The robot uses stock pneumatic wheels with a split steel rim. Undoing the rim's bolts lets the halves part, so wheel changes in the field must not touch them. A hub is wanted that stays in the wheel. Datum: the axle's shoulder, outward positive, mm.

- Axle: shoulder 17 diameter; spigot 11.96, 15.5 long, with a root radius of 0.4 at the shoulder; a 4 mm wide key, 12 long, whose top is 7.5 from the axis; then an M10 thread, with a 20 mm washer and a nut that clamps with 10 kN.
- Rim: its inner face at 6, two sheets of 1.5 thick together 3. Centre hole 40; four M8 bolts on a 70 circle. The face is flat out to 90 diameter.
- Loads at 127 radius: 74 N, tripled over bumps, and 52 N sideways. Torque up to 6.8 N m, reversing.
- Mud and rain.
- 160 a year.

One central nut has to release the wheel, inflated, while the rim's own bolts stay tight. So this is a disc that the rim's bolts hold, with a bore that slides on the axle, turned from 6061 bar.

The disc is 88 mm across, just inside the rim's flat, and 6 mm thick. It has four 9 mm holes with 4.5 mm of metal outside them. A 39.2 mm boss stands in the rim's centre hole and brings the whole hub to 16 mm, half a millimetre more than the spigot, so the nut always clamps it.

The torque goes mainly through friction. At 0.15 and a mean radius of 7.5 mm, 10 kN on the shoulder holds 11 N m, against a peak of 6.8. The keyway backs that up if the nut works loose. It is 4.04 mm wide and reaches 7.8 mm from the axis, 0.3 mm clear of the key's top. The bore's ends are chamfered 0.5 mm, which leads it onto the spigot and clears the shoulder's root.

The part in FreeCAD (millimetres):

```python
"""Wheel flange. The wheel's hub: z = 0 bears on the axle's shoulder, and the boss stands in the 40 mm centre of the rim."""

import math

import FreeCAD as App
import Part
from FreeCAD import Vector

WHEEL_PCD = 70
WHEEL_HOLE = 9
RIM_BORE = 40  # the rim's centre hole as sold
ROOT_R = 0.4
LEAD_IN = 0.5
FLANGE_D, FLANGE_T, FLANGE_L = 88, 6, 16
RIM_PLAY = 2 * ROOT_R  # the rim's centre clears the radius at the foot of the boss
SPIGOT_D = 12
SPIGOT_PLAY = 0.04
KEY = (4, 4, 12)
KEY_ROOM = 1.8

bore, boss, outer, c = SPIGOT_D / 2, (RIM_BORE - RIM_PLAY) / 2, FLANGE_D / 2, LEAD_IN

# Half section in the XZ plane, from the top of the root radius round to its foot
points = [(boss, FLANGE_T + ROOT_R), (boss, FLANGE_L - 2 * c), (boss - 2 * c, FLANGE_L), (bore + c, FLANGE_L),
          (bore, FLANGE_L - c), (bore, c), (bore + c, 0), (outer - c, 0), (outer, c), (outer, FLANGE_T - c),
          (outer - c, FLANGE_T), (boss + ROOT_R, FLANGE_T)]
points = [Vector(x, 0, z) for x, z in points]
mid = ROOT_R * (1 - math.sqrt(0.5))
root = Part.Arc(points[-1], Vector(boss + mid, 0, FLANGE_T + mid), points[0]).toShape()
profile = Part.Face(Part.Wire(Part.makePolygon(points).Edges + [root]))
flange = profile.revolve(Vector(0, 0, 0), Vector(0, 0, 1), 360)

cutters = []
for angle in (45, 135, 225, 315):
    a = math.radians(angle)
    centre = Vector(WHEEL_PCD / 2 * math.cos(a), WHEEL_PCD / 2 * math.sin(a), 0)
    cutters.append(Part.makeCylinder(WHEEL_HOLE / 2, FLANGE_L, centre))
key_width = KEY[0] + SPIGOT_PLAY
cutters.append(Part.makeBox(bore + KEY_ROOM, key_width, FLANGE_L, Vector(0, -key_width / 2, 0)))

result = flange.cut(cutters)
Part.show(result)
```
